A direct-drive electric boat motor delivers 7 Nm at about 920 rpm. Its propeller should turn that into at least 220 N of push with the boat standing still, and also work astern.

Positions are from the axis of the drive pin.
- Shaft: 12 mm, with a brass cross pin of 4 × 24 mm.
- A 24 mm washer is fixed on the shaft 6.2 mm aft of the pin's axis.
- The pod's tail ends 32 mm forward, 84 mm across; a seal boss 31 mm across stands out to 23 mm forward.
- A skeg reaches 150 mm below the shaft and should protect the blades.
- The pin breaks at 35 Nm. The propeller must outlast it and come off with one nut.
- Thrust load for strength: 356 N.
- Fresh water, weed, stones; 4,000 a year.

Push at standstill grows with swept area, so I go to 256 mm across, which still leaves the skeg 22 mm beyond the tips. Three blades with a pitch of 160 mm should give about 245 N, to be tested. They are up to 66 mm wide and thin from 7 mm at the hub to 1.2 mm at the tip.

The hub is 79 mm across and carries on the line of the tail. Solid, it would be a lump of plastic, so it is cored from the front to a wall of about 3.5 mm, with three ribs to a central boss. The pin lies in a slot that opens forward: ahead, the slot's floor pushes on the pin, and astern the washer holds the hub. The boss widens round the slot, and I estimate that it yields at 40 Nm, above the pin's 35. The blades must outlast it too: a stone that breaks the pin pushes on a tip with 35 / 0.128 = 273 N. That would bend a root of 5 mm to about 120 MPa, and soaked nylon bears only about 100. So the root is 7 mm thick, which brings it to 120 × (5 / 7)² = 61 MPa, and thins to 4.2 mm at a radius of 64 mm, where the stress is highest at about 70 MPa.

Glass-filled nylon is tough and does not corrode. The blades do not overlap, so a two-part mould opens along the axis. The hub narrows aft for the rear half, but ahead of each blade only the front half can form it, and there the same taper would catch by up to 0.2 mm. On that strip the hub keeps its 79 mm at the front and widens toward the blade by 0.5° instead. This leaves a step of less than 0.5 mm along the strip's edge, where the two halves meet.

CAD program (FreeCAD, mm):

```python
"""Propeller. x runs aft along the shaft; the drive pin lies along z, with its axis at x = 130."""

import FreeCAD as App
import Part
from FreeCAD import Vector
import math

SHAFT_D = 12
SHEAR_PIN, SHEAR_PIN_D, SHEAR_PIN_L = 130, 4, 24  # brass; it seats the hub, and shears if a blade strikes
HUB_FROM, HUB_TO, HUB_R, HUB_WALL = 99.5, 136, 39.5, 3.5
HUB_BOSS, HUB_FLOOR = 109, 132
PROP_PITCH = 160
BLADE = [(30, 111, 35, 9.4), (46, 114.5, 47, 7.2), (64, 119, 58, 4.5), (82, 123, 63, 4), (98, 125.5, 60, 3.4), (111, 127, 50, 2.8), (120, 127.5, 37, 2.2), (125.5, 128, 23, 1.7),
         (128, 128, 9, 1.2)]  # radius, x, width across the shaft, thickness along it

ORIGIN, SHAFT_AXIS = Vector(0, 0, 0), Vector(1, 0, 0)


def foil(r, middle, width, thickness, land=1.0, slope=0):
    """A lens with blunt edges, square to the blade at radius r."""
    front, back = -width / 2, width / 2
    point = lambda u, v: Vector(middle + v + slope * u, u, r)
    return Part.Wire([
        Part.Arc(point(front, -land / 2), point(0, -thickness / 2), point(back, -land / 2)).toShape(),
        Part.LineSegment(point(back, -land / 2), point(back, land / 2)).toShape(),
        Part.Arc(point(back, land / 2), point(0, thickness / 2), point(front, land / 2)).toShape(),
        Part.LineSegment(point(front, land / 2), point(front, -land / 2)).toShape(),
    ])


def spun(points):
    """Revolves (x, radius) corners about the x axis."""
    corners = [Vector(x, 0, r) for x, r in points]
    return Part.Face(Part.makePolygon(corners + corners[:1])).revolve(ORIGIN, SHAFT_AXIS, 360)


def outline(x, width, length, middle=0, radius=0):
    """A rectangle square to the shaft, width along y and length along z, with its corners rounded if radius is given."""
    y, z = width / 2 - radius, length / 2 - radius
    centres = [(y, middle + z), (-y, middle + z), (-y, middle - z), (y, middle - z)]
    if not radius:
        return Part.makePolygon([Vector(x, *c) for c in centres + centres[:1]])
    arcs = []
    for i, (cy, cz) in enumerate(centres):
        angles = [math.radians(90 * i + a) for a in (0, 45, 90)]
        arcs.append(Part.Arc(*[Vector(x, cy + radius * math.cos(a), cz + radius * math.sin(a)) for a in angles]))
    edges = []
    for i, arc in enumerate(arcs):
        edges.append(arc.toShape())
        edges.append(Part.LineSegment(arc.EndPoint, arcs[(i + 1) % 4].StartPoint).toShape())
    return Part.Wire(edges)


def drafted(x_from, x_to, width, length, taper, middle=0, radius=0):
    """A block along the shaft that narrows from x_from to x_to, by taper degrees on every side."""
    inset = abs(x_to - x_from) * math.tan(math.radians(taper))
    wide = outline(x_from, width, length, middle, radius)
    narrow = outline(x_to, width - 2 * inset, length - 2 * inset, middle, radius - inset if radius else 0)
    return Part.makeLoft([wide, narrow], True, True)


def blade_slope(r):
    return PROP_PITCH / (2 * math.pi * max(r, HUB_R + 4))


def ahead(r, middle, width):
    """What lies ahead of a blade at radius r, from the blade's middle on; its sides spread toward the front for draft."""
    half, slope, front = width / 2 + 0.2, blade_slope(r), HUB_FROM - 1
    corners = [(-half - 0.1, front), (half + 1.5, front), (half, middle + slope * half), (-half, middle - slope * half)]
    return Part.makePolygon([Vector(x, y, r) for y, x in corners + corners[:1]])


propeller = spun([(HUB_FROM, 0), (HUB_FROM, HUB_R), (128, HUB_R - 0.24), (HUB_TO, 34), (HUB_TO, 0)])
for x, radius in ((128, 9), (HUB_TO, 2.5)):
    rim = [e for e in propeller.Edges if isinstance(e.Curve, Part.Circle) and abs(e.Curve.Center.x - x) < 1e-6]
    propeller = propeller.makeFillet(radius, rim)

blade = Part.makeLoft([foil(r, x, w, t, 0.9, blade_slope(r)) for r, x, w, t in BLADE], True, False, False, 8)

# Only the mould's front half reaches the hub ahead of a blade, so this strip widens toward the blade; it stands 0.05 proud at the front
strip_r = HUB_R + 0.05
strip = spun([(HUB_FROM, 0), (HUB_FROM, strip_r), (HUB_TO, strip_r + (HUB_TO - HUB_FROM) * math.tan(math.radians(0.5))), (HUB_TO, 0)])
strip = strip.rotated(ORIGIN, SHAFT_AXIS, 180)  # keeps the seam off the strip
strip = strip.common(Part.makeLoft([ahead(r, x, w) for r, x, w, _ in BLADE[:2]], True, True))
for a in (0, 120, 240):
    propeller = propeller.fuse(strip.rotated(ORIGIN, SHAFT_AXIS, a))
    propeller = propeller.fuse(blade.rotated(ORIGIN, SHAFT_AXIS, a))
propeller = propeller.removeSplitter()

# The hub is cored from the front, round a boss with three ribs
room = spun([(HUB_FROM, 0), (HUB_FROM, HUB_R - HUB_WALL + 0.3), (124, HUB_R - HUB_WALL - 0.3), (HUB_FLOOR, 32), (HUB_FLOOR, 9.5), (HUB_BOSS, 9.2), (HUB_BOSS, 0)])
rib = drafted(HUB_FLOOR, HUB_BOSS + 7, 3, 30, 1, middle=22.5)
for a in (0, 120, 240):
    room = room.cut(rib.rotated(ORIGIN, SHAFT_AXIS, a))
pin_boss = drafted(HUB_FLOOR, HUB_BOSS, SHEAR_PIN_D + 6.6, SHEAR_PIN_L + 6.6, 0.6, radius=3)
propeller = propeller.cut(room.cut(pin_boss))

# The shaft's hole and the pin's slot both widen toward the front
shaft_r = (SHAFT_D + 0.1) / 2
shaft_mouth_r = shaft_r + (HUB_TO - HUB_FROM) * math.tan(math.radians(0.6))
propeller = propeller.cut(spun([(HUB_FROM, 0), (HUB_FROM, shaft_mouth_r), (HUB_TO, shaft_r), (HUB_TO, 0)]))

slot_depth = SHEAR_PIN - HUB_FROM
slot_flare = 2 * slot_depth * math.tan(math.radians(0.55))
slot_end = SHEAR_PIN + SHEAR_PIN_D / 2
pin_slot = drafted(slot_end - slot_depth, slot_end, SHEAR_PIN_D + 0.2 + slot_flare, SHEAR_PIN_L + 0.6 + slot_flare, 0.55)
propeller = propeller.cut(pin_slot)

result = propeller.removeSplitter()
Part.show(result)
```
